- Outer skin round the motor of a tilting grinder, in full view and wiped daily.
- Datum: the underside of the bowl, on which the skin's top edge ends. A bottom cover, 134 mm across, closes it 167 mm lower; the cover's tabs centre on 131.7 mm.
- Inside: a carrier 131.9 mm across. M6 pivot screws enter it at right and left, 35 mm below the datum, and clamp the skin to it.
- Right: a lock disc with a saddle of 67 mm radius sits on the pivot, held also by an M4 screw 10.5 mm higher.
- Rear left, 130 degrees anticlockwise from the right seen from above and 80 mm down: a cord grip for a 14 mm hole with flats at 12.6 mm.
- Cooling air enters here: at least 1,500 mm², no opening over 8 mm. A skirt inside, 118 mm across, hides live parts down to 25 mm below the datum.
- 4,000 a year.

The saddle and the carrier settle the diameter: 134 mm outside with a 1 mm wall. I use 304 stainless, cut flat by laser with all its holes, then rolled, seam welded and polished. A drawn tube of this depth would need costly tools and would still have to be pierced.

The air slots lie 12 to 18 mm below the top, fully in front of the skirt. Each is 6 mm high and runs 79 degrees round, or 92 mm. Four of them give 2,200 mm²; the lock disc and the carrier's pivot lugs cover less than 200 of that.

Between the slots, four bridges about 13 mm wide hold the top band. The seam runs down the right rear bridge, so it crosses no slot, misses the cord grip and stays out of sight from the front.

The pivot holes are 6.6 mm and the disc's screw hole is 4.5 mm. The cord grip's hole has its two flats, so the grip can't turn.

The model, in OpenSCAD:

```openscad
/* Shell. Z is the height above the bench; the datum, the bowl's underside, lies at BOWL_Z. */

$fn = 96;
eps = 0.01;

PIVOT_Z = 185;
DISC_SCREW = 10.5;
SHELL_R = 67;
SHELL_T = 1;
SHELL_Z = 53;
SLOT_Z = 205;
SLOT_H = 6;
SLOT_ARC = 79;
LEAD_AT = 130;
LEAD_Z = 140;
BOWL_Z = 220;
GRIP = [14, 12.6];

module double_d(d, flats) {
    intersection() {
        circle(d = d);
        square([flats, 2 * d], center = true);
    }
}

module shell() {
    translate([0, 0, SHELL_Z])
        linear_extrude(BOWL_Z - SHELL_Z)
            difference() {
                circle(r = SHELL_R, $fn = 360);
                circle(r = SHELL_R - SHELL_T, $fn = 360);
            }
}

module slot() {
    rotate_extrude(angle = SLOT_ARC, $fn = 360)
        translate([SHELL_R, SLOT_Z])
            square([4 * SHELL_T, SLOT_H], center = true);
}

module pivot() {
    translate([0, 0, PIVOT_Z])
        rotate([90, 0, 90])
            cylinder(d = 6.6, h = 2 * (SHELL_R + SHELL_T), center = true);
}

module screw() {
    translate([SHELL_R - 3, 0, PIVOT_Z + DISC_SCREW])
        rotate([90, 0, 90])
            cylinder(d = 4.5, h = 3 + eps);
}

module grip() {
    rotate(LEAD_AT)
        translate([SHELL_R - 3, 0, LEAD_Z])
            rotate([90, 0, 90])
                linear_extrude(3 + eps)
                    double_d(GRIP[0], GRIP[1]);
}

difference() {
    shell();
    for (a = [0 : 90 : 270])  // air slots
        rotate(a - SLOT_ARC / 2)
            slot();
    pivot();
    screw();
    grip();
}
```
